Between the processor and the image sensor's board of a small camera capsule we need a gap of exactly 1.95 mm, and a part that lines up everything above and below. Both boards are 10.3 mm across and 0.5 mm thick, with notches 1.0 mm wide, centred 4.78 mm from the axis at 60, 120 and 260 degrees. Beyond each board is a moulding with radial slots at the same places, 0.84 mm wide and 0.5 mm deep. It is these mouldings that must be centred, not the boards. At 0 degrees a flexible link 5.5 mm wide joins the boards, its fold standing 4.35 mm out. Components stay within 4.1 mm of the axis. The shell's bore is 10.8 mm. In a drop the piece carries 30 N, pulling or pushing, through its glued faces. Yearly need: 50,000.

If each board located the next piece, their loose notches would add up. So the spacer's own pins do it: 0.8 mm across and 0.9 mm long, three up and three down. They pass through the 0.5 mm boards 0.1 mm clear of the notches and enter the next mouldings' slots by 0.4 mm, leaving 0.1 mm at the bottom so the faces close on the glue. Chamfered tips help them find the slots.

The body is a ring 10.4 mm across with an 0.85 mm wall, which clears the components by 0.25 mm except at the gate's rib. It is open over 88 degrees, giving the 5.5 mm link a way 6.0 mm wide at the inner wall. About 15 mm2 of each face is left for glue, so 30 N loads it with 2 MPa.

Glass-filled PBT, injection moulded, keeps the pins stiff. The gate sits on a small flat, backed by a rib, so its scar can't rub the shell. But the rib's inner face is 4.15 mm from the axis, only 0.05 mm clear of the components, and the boards' 0.1 mm play in their notches can close that. Before the piece is made, both boards' layouts must keep components within 3.9 mm of the axis toward the rib, at 90 degrees, to get the 0.25 mm back.

The model, in FreeCAD:

```python
"""Camera spacer. Its pilot pins reach through both boards, into the mouldings beyond them."""

import math
import FreeCAD as App
import Part
from FreeCAD import Vector

BOARD_T = 0.5
CAMERA_GAP = 1.95
RIB = 0.85  # the mouldings' wall
STACK_D = 10.4
PEG_D, PEG_LEAD = 0.8, 0.1
PILOTS = (60, 120, 260)  # uneven, so that a piece goes on only one way round
PILOT_H = BOARD_T + 0.4
STACK_PEG_R = (STACK_D - RIB) / 2
GATE_FLAT = 0.2
CAMERA_OPENING = 88


def polar(radius, angle):
    return radius * math.cos(math.radians(angle)), radius * math.sin(math.radians(angle))


def half_chord(radius, offset):
    return math.sqrt(radius**2 - offset**2)


def make_peg(height):
    peg = Part.makeCylinder(PEG_D / 2, height)
    tip = [e for e in peg.Edges if e.CenterOfMass.z > height - 0.01]
    return peg.makeChamfer(PEG_LEAD, tip)


def gate_flat(diameter, depth=GATE_FLAT):
    """What is cut from a round moulding to leave the flat for its gate."""
    corner = Vector(-diameter / 2, diameter / 2 - depth, -diameter / 2)
    return Part.makeBox(diameter, diameter, diameter, corner)


def pegs_down(radius, angles):
    flip = App.Rotation(Vector(1, 0, 0), 180)
    return [App.Placement(Vector(*polar(radius, a), 0), flip) for a in angles]


def pegs_up(radius, angles, height):
    return [App.Placement(Vector(*polar(radius, a), height), App.Rotation()) for a in angles]


def spacer(diameter, height, opening):
    """A ring between two boards, open toward +x for their link."""
    inner_r = diameter / 2 - RIB
    ring = Part.makeCylinder(diameter / 2, height, Vector(0, 0, 0), Vector(0, 0, 1), 360 - opening)
    ring = ring.cut(Part.makeCylinder(inner_r, height))
    ring.rotate(Vector(0, 0, 0), Vector(0, 0, 1), opening / 2)

    behind_flat = diameter / 2 - GATE_FLAT - RIB
    width = 2 * half_chord(inner_r, behind_flat) + RIB / 2
    # keeps the wall even
    backing = Part.makeBox(width, RIB / 2, height, Vector(-width / 2, behind_flat, 0))
    return ring.fuse(backing).removeSplitter().cut(gate_flat(diameter))


ring = spacer(STACK_D, CAMERA_GAP, CAMERA_OPENING)
peg = make_peg(PILOT_H)
places = pegs_down(STACK_PEG_R, PILOTS) + pegs_up(STACK_PEG_R, PILOTS, CAMERA_GAP)
pegs = [peg.transformed(place.toMatrix()) for place in places]

result = ring.multiFuse(pegs).removeSplitter()
Part.show(result)
```
